- Closes the front of a three-pole 400 V breaker over live parts and arc gas, and carries its leakage electronics.
- Datum: panel face z 0, centreline x 0, load end y 0 (mm).
- Base: meets at z 48, with M3 threads 6 deep at x ±17.5 and ±49.3, y 24 and 156. Screws are M3 × 20.
- Lug bolts at x 0 and ±35, y 11 and 169, and panel screws at x ±17.5, y 14 and 166, are reached from the front.
- Handle: pivot y 102.3, z 59; swings 30°. Its grip is 20 wide and carries a curved shield of radius 22.7, 32.8 wide. On the line side of the grip a drum, 20.5 wide, stands out to radius 26.
- Mechanism below the handle: 33 wide, y 56 to 128. Short of y 70 it stays below z 57.2.
- Circuit board: underside at z 64, beside and below the handle.
- Front cover: lies on z 75 from y 42.5 to 140 and closes the board in. Its four snap hooks, 6 wide, catch under ledges at z 68, x ±49, y 56 and 124.
- Shafts in open saddles, to be kept down: 10 mm at y 95, z 22; 6 mm at y 60, z 41.
- 50,000 a year.

Arc gas and live metal lie right behind this piece, so it is pressed from glass polyester.

A central tower houses the mechanism from y 70 on; short of that the mechanism runs under the tray's floor, with 0.3 mm to spare. The tower's roof follows the handle's shield and drum with a 0.25 mm gap and is about 3 mm thick beside the slot. The slot is only 21 mm wide, and the shield covers it at both ends of the swing.

Round the tower lies an open tray for the board. Its 2.5 mm floor, from z 57.5 to 60, separates the electronics from the poles, and posts lift the board to z 64.

The screw heads sit at z 62.5. This clamps 14.5 mm of cover and leaves 5.5 mm of a 20 mm screw in the thread.

Tongues reach down into the base's saddles and stop 0.3 mm above the shafts, so they hold the shafts down without gripping them. A slotted baffle parts each arc chamber from the mechanism. Only the shallow side panels and the seats at the terminals need slides.

The part in CadQuery (millimetres):

```python
"""Cover."""

import math

import cadquery as cq

WIDTH, HEIGHT, PITCH = 107, 180, 35
POLES = (-PITCH, 0, PITCH)
SIDES = (-1, 1)
HALF = WIDTH / 2
DRAFT, WALL, PLAY = 0.55, 2.5, 0.2
SEAM = 48
SHOULDER = 70
DECK = 75
SURROUND_TOP = 85
SIDE_RECESS = 1.5
END_STEP = 5
KEYS, KEY_H = ((61, 68), (109, 116)), 4
SIDE_PANEL = (40, 142, 58, 64.5)
STEP_Y = 149.5
FACE_Y = (42.5, 140)
POCKET_W, POCKET_L = 21.3, 18
BARRIER_SLOT = (4, 6)
DIMPLE, END_PIT = (66, 2, 4), (48.7, 63.5, 2.6, 6)  # seats of a terminal shield: z, width, length; x, z, width, length
MOUNT_Y = 14
PLUG_D = 9.6
SCREW_Y, CORNER_X, SCREW_WELL, SCREW_SEAT = 24, 49.3, 7.3, 62.5
MOUNTS = [(s * PITCH / 2, y) for y in (MOUNT_Y, HEIGHT - MOUNT_Y) for s in SIDES]
COVER_SCREWS = [(s * x, y) for y in (SCREW_Y, HEIGHT - SCREW_Y) for x in (PITCH / 2, CORNER_X) for s in SIDES]
PAD = 7.5
ROOM, MIDDLE_ROOM, INSIDE = 15, 17, 50  # half widths of the pole rooms and of the whole inside
BAY, ROOM_END, TOWER = (28.3, 47.6), 152, (70, 128.8)
CEILING, TRAY, VAULT, ROOF, TRAY_END = 57.5, 60, 67, 73, 135
BAFFLE_T, BAFFLE_SLOT, LAP = 3, 7, (1.6, 4.5)
LEAD_GROOVE = (136, 138.7, 70.5)
FEET = (80.5, 121.5)
FOOT_X = 21.2
FOOT_W = 8
HOOKS = (56, 124)
HOOK_Z = 68
SURROUND = (-18.5, 18.5, 69, 135.5)
WINDOW = (-10.7, 10.7, 80, 129)
SLOT_Y = (88.8, 118)
CONTROL_Y = 54.8
STEM_X = 23.2
STEM_Y = (52, 64.5)
STEM_T = 2.4
BUTTON_TRAVEL, BUTTON_SPRING_X, BUTTON_SEATS = 3, 18.3, (64, 79.4)
GRIP_W = 20
SHROUD_R = 22.7
DRUM_R = 26
SOCKET_W = 13.8
BAR_T = 2.5
BAR_R = 2
TERMINAL_Z = 37
LOOP_TOP = PAD + 2 * BAR_T + 2 * BAR_R
CHUTE_Y = (132, 149.8)
CHUTE_TOP = 52
CROSSBAR = (95, 22)
YOKE = (102.3, 59)
ANCHOR = (110.5, 77.7)
TRIP_BAR = (60, 41)
BRIDGE_W = 9
HOOK_BAR = 2
BRIDGE_Y = ANCHOR[0] + (HOOK_BAR - BRIDGE_W) / 2
JOURNAL_D = 10
SHAFT_D = 6
PADDLE_T = 2.5
COIL_X, COIL_Y, COIL_Z, COIL_L, COIL_SCREW = 35, 72, 68.5, 24, (22.8, 80)
PLUNGER_HEAD = (8, 1.5)
PLUNGER_Y = TRIP_BAR[0] - PADDLE_T / 2
BOARD_Z = 64
BOARD_SCREWS = [(9, 62.5), (-38, 50), (-24.8, 77)]
BOARD_POSTS = [(-14, 63), (6, 49), (-38, 126)]
RING_PADS, LEAD_HOLE = [(-14.5 + 3.6 * i, 48.5) for i in range(4)], (-45.5, 48.5)
BUTTON_SPRING = (0.45, 4.2, 14, 20, BUTTON_SEATS[1] - BUTTON_SEATS[0])


def tile(x, y, w, h, r=0):
    """A plan: centre, width, height and corner radius."""
    return x, y, w, h, r


def rect(x0, x1, y0, y1, r=0):
    return tile((x0 + x1) / 2, (y0 + y1) / 2, abs(x1 - x0), abs(y1 - y0), r)


def disc(x, y, d):
    return tile(x, y, d, d, d / 2)


def each_pole(half, y0, y1, r=0):
    return [rect(x - half, x + half, y0, y1, r) for x in POLES]


def drafted(plans, z0, z1, angle=DRAFT):
    """Extrudes plans from z0 to z1, narrowing by the mould's draft; a negative angle widens them."""
    if angle < 0:
        grow = abs(z1 - z0) * math.tan(math.radians(-angle))
        plans = [(x, y, w + 2 * grow, h + 2 * grow, r + grow if r else 0) for x, y, w, h, r in plans]
        z0, z1, angle = z1, z0, -angle
    prisms = []
    for x, y, w, h, r in plans:
        if r >= w / 2:
            sketch = cq.Sketch().circle(r)
        elif r:
            sketch = cq.Sketch().rect(w, h).vertices().fillet(r)
        else:
            sketch = cq.Sketch().rect(w, h)
        root = cq.Plane((x, y, z0), (1, 0, 0), (0, 0, z1 - z0))
        prisms.append(cq.Workplane(root).placeSketch(sketch).extrude(abs(z1 - z0), taper=angle).val())
    return cq.Workplane().newObject(prisms).combine()


def straight(plans, z0, z1):
    return drafted(plans, z0, z1, 0)


def case():
    """The case from the front, with the terminal notches and the slots for phase barriers."""
    w, length = BARRIER_SLOT
    slots = [tile(s * PITCH / 2, y, w, 2 * length, 1.6) for s in SIDES for y in (0, HEIGHT)]
    notches = [tile(x, y, POCKET_W, 2 * POCKET_L, 2.5) for x in POLES for y in (0, HEIGHT)]
    narrow = HALF - SIDE_RECESS
    plans = [rect(-HALF, HALF, END_STEP, HEIGHT - END_STEP, 1), rect(-narrow, narrow, 0, HEIGHT, 1)]
    return drafted(plans, SEAM, DECK).cut(drafted(slots + notches, SEAM, DECK, -DRAFT))


def pole_rooms():
    """Three pole rooms that open into the bay of the ring core, with piers for the mechanism's feet and under the front cover's hooks."""
    rooms = [rect(-INSIDE, INSIDE, *BAY), *each_pole(ROOM, BAY[0], TOWER[1]), rect(-MIDDLE_ROOM, MIDDLE_ROOM, BAY[0], TOWER[1])]
    chutes = each_pole(ROOM, TRAY_END + 3, ROOM_END)
    piers = [rect(s * (MIDDLE_ROOM + 1), s * (FOOT_X + 5), y - FOOT_W / 2 - 2, y + FOOT_W / 2 + 2) for s in SIDES for y in FEET]
    piers += [rect(s * (INSIDE - 4.7), s * HALF, HOOKS[1] - 5.5, TOWER[1] + 1) for s in SIDES]
    return drafted(rooms + chutes, SEAM, CEILING).cut(drafted(piers, SEAM, CEILING, -DRAFT))


def laps(play=0):
    """The lips that lap the seam beside the outer chutes."""
    return [rect(s * (INSIDE - 5 * play), s * (INSIDE + LAP[0] + play), TOWER[1] + 1.5 - play, ROOM_END + play) for s in SIDES]


def barrel(radius):
    """A cylinder about the handle's pivot."""
    return cq.Workplane("YZ", origin=(0, *YOKE)).circle(radius).extrude(HALF, both=True)


def tower():
    """The mechanism's room, roofed close over the handle's shroud and drum."""
    roof = straight([rect(-HALF, HALF, 0, HEIGHT)], SEAM, ROOF).union(barrel(SHROUD_R + 0.25))
    return (
        drafted([rect(-MIDDLE_ROOM, MIDDLE_ROOM, *TOWER)], SEAM, SURROUND_TOP)
        .intersect(roof)
        .union(drum(DRUM_R + 0.25, GRIP_W + 1.2))
        .union(drafted([rect(-ROOM, ROOM, TOWER[0] + 2, SLOT_Y[0] - 6, 1)], ROOF, SURROUND_TOP - 2 * WALL))
    )


def drum(radius, width):
    """A segment about the handle's pivot, on the line side of the grip."""
    segment = drafted([rect(-width / 2, width / 2, BRIDGE_Y + SOCKET_W / 2 + PLAY, HEIGHT)], YOKE[1], SURROUND_TOP)
    return segment.intersect(barrel(radius))


def shield_seats():  # the dimples in the notches run out at the line end, for one slide
    (z, w, length), (x, *pit) = DIMPLE, END_PIT
    dimples = drafted([tile(pole + s * POCKET_W / 2, z, 1.6, w, 0.7) for pole in POLES for s in SIDES], 0, length)
    seats = dimples.union(drafted([tile(s * x, *pit, 0.6) for s in SIDES], 0, 1.2))
    return seats.rotate((0, 0, 0), (1, 0, 0), 90).translate((0, HEIGHT, 0))


def stem(grow=0):
    """The flat stem of the trip button."""
    return rect(STEM_X - STEM_T / 2 - grow, STEM_X + STEM_T / 2 + grow, STEM_Y[0] - grow, STEM_Y[1] + grow)


def key_notches():
    return [rect(s * (INSIDE - 1), s * WIDTH, a - PLAY, b + PLAY) for s in SIDES for a, b in KEYS]


def hook_cores():
    return [rect(s * (INSIDE - 3.1), s * (INSIDE - 0.1), y - 3.5, y + 3.5) for s in SIDES for y in HOOKS]


def tray_holes():
    """Ways for the trip bar's fork and the leads."""
    return [tile(COIL_X, TRIP_BAR[0] + 2, 11.5, 8, 1), disc(*LEAD_HOLE, 5),
            rect(RING_PADS[0][0] - 1.5, RING_PADS[-1][0] + 1.5, RING_PADS[0][1] - 2.5, RING_PADS[0][1] + 2, 1)]


# Terminal notches, and the raised surround with the two legend fields
cover = case()
for field in (
    [(-1, SHOULDER), (FACE_Y[0] - 0.1, SHOULDER), (FACE_Y[0], DECK), (-1, DECK)],
    [(STEP_Y + 0.3, SHOULDER), (HEIGHT + 1, SHOULDER), (HEIGHT + 1, DECK), (STEP_Y, DECK)],
):
    cover = cover.cut(cq.Workplane("YZ").polyline(field).close().extrude(WIDTH, both=True))
cover = (
    cover.edges()
    .filter(lambda e: abs(e.Center().z - SHOULDER) < 0.01 and e.Length() < WIDTH / 2)
    .fillet(0.6)
)
cover = cover.union(drafted([rect(*SURROUND, 2.5)], DECK, SURROUND_TOP, 1.5))
cover = cover.faces(">Z").edges().fillet(1.5)
cover = cover.cut(drafted([rect(*WINDOW, 0.8)], SURROUND_TOP, SURROUND_TOP - WALL))
cover = cover.cut(shield_seats())

# Screw wells, open to the side at the corners, and bores for the panel screws
wells = [disc(*p, SCREW_WELL) for p in COVER_SCREWS]
mouths = [rect(x, 1.2 * x, y - 3.2, y + 3.2) for x, y in COVER_SCREWS if abs(x) == CORNER_X]
plugs = [disc(*p, PLUG_D) for p in MOUNTS]
cover = (
    cover.cut(drafted(wells + mouths, SHOULDER, SCREW_SEAT))
    .cut(straight([disc(*p, 3.5) for p in COVER_SCREWS], SHOULDER - 8, SHOULDER))
    .cut(straight(plugs, SHOULDER - 2.5, SHOULDER))
    .cut(drafted(plugs, SHOULDER - 2.5, SHOULDER - 8))
    .cut(drafted([disc(*p, 3.9) for p in COVER_SCREWS] + plugs, SEAM, SHOULDER - 8))
    .cut(drafted(key_notches(), SEAM, SEAM + KEY_H + PLAY))
    .cut(straight([rect(s * (HALF - 0.5), s * WIDTH, *SIDE_PANEL[:2]) for s in SIDES], *SIDE_PANEL[2:]))
)

# Pole rooms: a slotted baffle parts each chute from the mechanism, and a step holds it down
baffle = TOWER[1], TOWER[1] + BAFFLE_T
cover = (
    cover.cut(drafted(each_pole(ROOM, baffle[1], ROOM_END), SEAM, CHUTE_TOP + PLAY))
    .union(drafted([rect(x + s * BAFFLE_SLOT / 2, x + s * (ROOM - 0.3), *baffle) for x in POLES for s in SIDES], SEAM, LOOP_TOP + 0.5))
    .cut(drafted(laps(PLAY), SEAM, SEAM + LAP[1] + PLAY))
    .cut(pole_rooms())
    .cut(drafted([rect(-INSIDE, INSIDE, BAY[0] + WALL, FACE_Y[0] - 1), *each_pole(ROOM, TRAY_END + 3, ROOM_END - WALL)], SEAM, VAULT))
    .cut(tower())
    .cut(drafted([rect(-GRIP_W / 2 - 0.5, GRIP_W / 2 + 0.5, *SLOT_Y)], SURROUND_TOP - WALL, ROOF, -DRAFT))
)

# Tongues that close the saddles, the walls between the chutes and the load terminals, and hold the straps down
for (y, z), d in ((CROSSBAR, JOURNAL_D), (TRIP_BAR, SHAFT_D)):
    saddles = [rect(s * MIDDLE_ROOM, s * (PITCH - ROOM), y - d / 2, y + d / 2) for s in SIDES]
    cover = cover.union(drafted(saddles, SEAM, z + d / 2 + 0.3))
cover = (
    cover.union(drafted([tile(s * PITCH / 2, sum(CHUTE_Y) / 2, 1.4, 20) for s in SIDES], SEAM, SEAM - 2))
    .union(drafted(each_pole(POCKET_W / 2 - 0.3, POCKET_L + 3, POCKET_L + 6), SEAM, TERMINAL_Z + PLAY))
    .union(drafted(each_pole(2, ROOM_END + 4, HEIGHT - POCKET_L - 0.8), SEAM, TERMINAL_Z + PLAY / 2))
)

# Tray of the leakage unit, with posts, the trip button's guide, the plunger's stop and ledges for the front cover's hooks
island = rect(ROOM - PITCH, PITCH - ROOM, TOWER[0] - WALL, HEIGHT)
ledges = [rect(s * (INSIDE - 1), s * HALF, y - 4, y + 4) for s in SIDES for y in HOOKS]
tray = drafted([rect(-INSIDE, INSIDE, FACE_Y[0] + WALL, TRAY_END, 1)], DECK, TRAY)
cover = cover.cut(tray.cut(drafted([island, *ledges], DECK, TRAY, -DRAFT)))
cover = cover.cut(drafted(hook_cores(), SEAM, HOOK_Z))
y0, y1, z = LEAD_GROOVE
groove = drafted([rect(-PITCH, PITCH, TRAY_END - 1, y1)], DECK, z)
cover = cover.cut(groove.cut(drafted([rect(ROOM - PITCH, PITCH - ROOM, 0, y0)], DECK, z, -DRAFT)))
cover = (
    cover.union(drafted([disc(*p, 5.5) for p in BOARD_SCREWS] + [disc(*p, 4) for p in BOARD_POSTS], TRAY, BOARD_Z))
    .cut(straight([disc(*p, 1.8) for p in BOARD_SCREWS], CEILING + 1.2, BOARD_Z))
    .cut(straight([disc(*COIL_SCREW, 1.8)], TRAY - 6, TRAY))
)
guide = DECK - BUTTON_TRAVEL
cover = (
    cover.union(drafted([stem(2.2), disc(BUTTON_SPRING_X, CONTROL_Y, BUTTON_SPRING[1] + 4)], TRAY, guide))
    .cut(drafted([stem(0.15)], guide, CEILING))
    .cut(drafted([disc(BUTTON_SPRING_X, CONTROL_Y, BUTTON_SPRING[1] + 0.6)], guide, BUTTON_SEATS[0]))
)
rest = PLUNGER_Y - PLUNGER_HEAD[1]
cover = (
    cover.union(drafted([rect(COIL_X - 4, COIL_X + 4, rest - WALL, rest)], TRAY, COIL_Z))
    .union(drafted([rect(COIL_X + 6.7, COIL_X + 8.7, COIL_Y + 3, COIL_Y + COIL_L - 3)], TRAY, TRAY + 2))
    .cut(straight(tray_holes(), CEILING, TRAY))
)

result = cover
```
